- The running ring of a hand-pushed toy's wheel, for floors and carpet edges. It also joins the wheel's outer disc to its back.
- Datum: the axle's axis and the wheel's middle plane, outward positive.
- Outer disc: 24.6 mm across where it shows. Behind that, a 28.2 mm flange has its outward face at +6.5 mm. It must not pull out.
- Back: a 29.9 mm spigot reaching in to -4.5 mm, and a 32.1 mm flange, 1.5 mm thick, that seats at -6.6 mm.
- The toy's belly is 8.3 mm below the axle and needs 8 mm or more above the floor.
- The next axle is 40.5 mm away with the same tyre; each sways by 0.2 mm.
- Load: 25 N on the tread.
- 600,000 a year.

Two limits bracket the radius: at least 16.3 mm for the belly, and less than 20 mm for the next tyre. I take 19.3 mm. It gives 11 mm under the belly and 1.9 mm between tyres, of which sway can use 0.4 mm.

Hard ABS carries 25 N easily and welds to a disc and back of the same resin. One injection moulding does it.

- The bore is about 30 mm, so the disc enters from behind. A lip of 12.4 mm radius at the outer end covers 1.7 mm of its flange and stops it from pulling out.
- A ledge at -6.6 mm, from 15 to 16.1 mm radius, takes the back's flange.
- The tread is crowned by 1.2 mm, so the wheel runs on its middle.
- Ten pockets a side, 0.9 mm deep at the middle, run out towards the shoulders. The mould parts on the 0.9 mm rib between them, and both halves draw straight off without slides.

CAD program (CadQuery, mm):

```python
"""Tyre."""

from math import radians, tan
import cadquery as cq

DRAFT = 1.0
TYRE_R, TYRE_HALF, TYRE_SEAM, TYRE_CROWN, TYRE_SHOULDER = 19.3, 8.8, 16.1, 1.2, 7.4
TYRE_BORE, BACK_FACE, BACK_SEAT = 15, -8.1, -6.6  # the wheel back is welded on a ledge in the tyre
TREAD_COUNT, TREAD_LENGTH, TREAD_DEPTH, TREAD_RIB = 10, 4.8, 0.9, 0.9
HUB_R = 12.3
HUB_SEAT = 6.5

shoulder = TYRE_R - TYRE_CROWN
section = (
    cq.Sketch()
    .arc((shoulder, -TYRE_SHOULDER), (TYRE_R, 0), (shoulder, TYRE_SHOULDER))
    .segment((HUB_R + 0.1, TYRE_HALF - 0.2))
    .segment((HUB_R + 0.1, HUB_SEAT))
    .segment((TYRE_BORE - 0.7, HUB_SEAT))
    .segment((TYRE_BORE - 0.2, HUB_SEAT - 1.2))
    .segment((TYRE_BORE, BACK_SEAT))
    .segment((TYRE_SEAM, BACK_SEAT))
    .segment((TYRE_SEAM + 0.05, BACK_FACE))
    .close()
    .assemble()
    .vertices(">X")
    .fillet(1.8)
)
tyre = cq.Workplane("XZ").placeSketch(section).revolve(360, (0, 0, 0), (0, 1, 0))

# tread pockets, narrowing from the sidewall to the middle rib
floor = TYRE_R - TREAD_DEPTH
height = TYRE_HALF - TREAD_RIB / 2
flare = height * tan(radians(DRAFT))
pocket = (
    cq.Workplane("XY", origin=((floor + TYRE_R + 2) / 2, 0, TYRE_HALF))
    .rect(TYRE_R + 2 - floor + 2 * flare, TREAD_LENGTH + 2 * flare)
    .extrude(-height, taper=DRAFT)
)
pockets = pocket.union(pocket.mirror("XY"))
for i in range(TREAD_COUNT):
    tyre = tyre.cut(pockets.rotate((0, 0, 0), (0, 0, 1), i * 360 / TREAD_COUNT))

result = tyre
```
